A toothed belt runs dry in a chamber in the side of a robot's wrist. The chamber needs a lid that keeps out wood dust and comes off for belt service.

Take the wrist's tilt axis as the origin, in the plane of the chamber's rim, with x pointing to the hand:

- The rim's outside follows two circles and their tangents: radius 115 at x = 0 and radius 72 at x = −251. The rim is 18 wide, but at the small end a bore of 103 round x = −260, for a bearing cartridge, cuts it to 11.5.
- M5 threads, 12 deep, lie in the rim: on 106 radius round x = 0 at ±35° and ±95°; on 63 radius round x = −251 at ±100° and ±145°; and at (−125.5, ±84.5).
- Pulleys end 3 below the rim's plane.
- The wrist passes close to work and clamps, so nothing should catch on it.
- 100 covers are needed a year.

The lid must seal a long rim, stay clear of pulleys 3 below it, and have no edge that catches. A flat plate is right: an inward rib more than 3 high would hit any pulley that it crosses.

It is 6061, 8 thick. That thickness lets the M5 heads sink 5 into counterbores of 10, flush with the face, with 3 left under each head. Thin sheet would leave the heads standing out. It also keeps the plate flat between screws, so a film of sealant closes the joint.

The outline stays 0.5 inside the rim's, which hides small casting errors. Its outer edge has a 2 mm chamfer, so it slides off whatever it touches. The blank is laser-cut, then edge, chamfer and counterbores are milled, and the ten 5.5 holes and two M6 threads are drilled in a jig, and the threads tapped. It is painted.

The sealant also glues the plate down, along about a metre of rim. With the ten screw holes alone, nothing would lift it for belt service, and a blade driven into the joint would score the rim right across the seal. So two M6 threads go right through the plate, over the rim at (106, 0) and (−282, 55). Once the M5 screws are out, long screws in these threads, turned a little each in turn, press it off; if their tips dent the rim, the dent lies within its width. At (−314, 0) the cartridge's bore would open the thread to the chamber. M6 × 6 set screws fill them in use, 2 below the face.

The model, in build123d:

```python
"""Far cover."""

import math
from collections import namedtuple
from build123d import *

PZ = (0, 0, 1)
CLEAR = {3: 3.4, 4: 4.5, 5: 5.5, 6: 6.6, 8: 9, 10: 11, 12: 13.5, 16: 17.5, 20: 22, 24: 26}
Holes = namedtuple("Holes", "at out d depth kind pitch", defaults=(0,))  # mouths, and the way they look
Seat = namedtuple("Seat", "at out d height lead", defaults=(0,))  # round floors, clear for height above; lead: chamfer at the mouth


def turned(r, angle, centre=(0, 0)):
    return centre[0] + r * math.cos(math.radians(angle)), centre[1] + r * math.sin(math.radians(angle))


def grid(xs, ys):
    return tuple((x, y) for x in xs for y in ys)


def at_z(z, *points):
    return [(x, y, z) for x, y in points or [(0, 0)]]


def plain(at, out, d, depth):
    return Holes(at, out, d, depth, "through")


COVER_T = 8
CHEEKS = {1: ((-244, 81), (0, 97)), -1: ((-251, 72), (0, 115))}  # near and far: place and radius of each round end
COVER_EDGE = 2


def cover_screws(side):
    (x0, r0), (x1, r1) = CHEEKS[side]
    return (*(turned(r0 - 9, a, (x0, 0)) for a in (100, 145, 215, 260)), *(turned(r1 - 9, a, (x1, 0)) for a in (-95, -35, 35, 95)), *grid([(x0 + x1) / 2], (9 - (r0 + r1) / 2, (r0 + r1) / 2 - 9)))


COVER_SPOTS = {side: Seat(at_z(3, *cover_screws(side)), PZ, 10, COVER_T - 3) for side in CHEEKS}
COVER_HOLES = {side: plain(at_z(COVER_T, *cover_screws(side)), PZ, CLEAR[5], COVER_T) for side in CHEEKS}
COVER_JACKS = Holes(at_z(COVER_T, (106, 0), (-282, 55)), PZ, 6, COVER_T, "tap", 1)  # M6, over the far rim: long screws press the cover off its sealant


def figure(corners, plane=Plane.XY):
    """A sketch through corners (x, y) or (x, y, radius)."""
    points = [c[:2] for c in corners]
    if sum(a[0] * b[1] - a[1] * b[0] for a, b in zip(points, points[1:] + points[:1])) < 0:
        points.reverse()
    with BuildSketch() as sketch:
        Polygon(*points, align=None)
        for corner in corners:
            if len(corner) > 2:
                fillet(sketch.vertices().sort_by_distance((*corner[:2], 0))[0], corner[2])
    return plane * sketch.sketch


def two_rounds(ends, inset, plane=Plane.XY):
    """The outline round two circles on the x axis."""
    (x0, r0), (x1, r1) = ((x, r - inset) for x, r in ends)
    a = 90 + math.degrees(math.asin((r1 - r0) / (x1 - x0)))
    with BuildSketch() as sketch:
        with BuildLine():
            ThreePointArc(turned(r1, -a, (x1, 0)), (x1 + r1, 0), turned(r1, a, (x1, 0)))
            Line(turned(r1, a, (x1, 0)), turned(r0, a, (x0, 0)))
            ThreePointArc(turned(r0, a, (x0, 0)), (x0 - r0, 0), turned(r0, -a, (x0, 0)))
            Line(turned(r0, -a, (x0, 0)), turned(r1, -a, (x1, 0)))
        make_face()
    return plane * sketch.sketch


def spun(corners, at=(0, 0, 0), way=PZ):
    """A round body from its half section (r, z) or (r, z, radius)."""
    return Plane(at, z_dir=way) * Solid.revolve(figure(corners, Plane.XZ).face(), 360, Axis.Z)


def drill_size(holes):
    """Diameter and full depth of the drill that starts these holes."""
    if holes.pitch:
        return round(holes.d - holes.pitch + 0.01, 1), holes.depth + 3 * holes.pitch * (holes.kind == "blind tap")
    if "ream" in holes.kind:
        return round(holes.d - 0.17, 1), holes.depth + 0.5 * (holes.kind == "blind ream")
    return holes.d, holes.depth


def drilled(*patterns):
    """The rooms of holes; blind ones end in the drill's point."""
    rooms = []
    for holes in patterns:
        (core, deep), r = drill_size(holes), holes.d / 2
        mouth = [(0, 1), (2 * r, 1), (2 * r, 0), (r, -r)] if holes.kind == "countersink" else [(0, 1), (r, 1)]
        if "blind" in holes.kind:
            foot = ([(r, -holes.depth), (core / 2, -holes.depth), (core / 2, -deep)] if holes.pitch else [(r, -deep)]) + [(0, -deep - 0.3 * core)]
        else:
            foot = [(r, -deep - 1), (0, -deep - 1)]
        rooms += [spun(mouth + foot, at, holes.out) for at in holes.at]
    return rooms


def milled(*seats):
    """The rooms of round seats, with their lead-in."""
    rooms = []
    for seat in seats:
        r, h, c = seat.d / 2, seat.height, seat.lead
        mouth = [(r, h - c), (r + c + 0.2, h + 0.2), (0, h + 0.2)] if c else [(r, h), (0, h)]
        rooms += [spun([(0, 0), (r, 0), *mouth], at, seat.out) for at in seat.at]
    return rooms


def wrist_cover(side, *ports):
    with BuildPart() as cover:
        extrude(two_rounds(CHEEKS[side], 0.5), COVER_T, dir=PZ)
        chamfer(cover.edges().group_by(Axis.Z)[-1], COVER_EDGE)
        add(milled(COVER_SPOTS[side]), mode=Mode.SUBTRACT)
        add(drilled(COVER_HOLES[side], *ports), mode=Mode.SUBTRACT)
    return cover.part


result = wrist_cover(-1, COVER_JACKS)
```
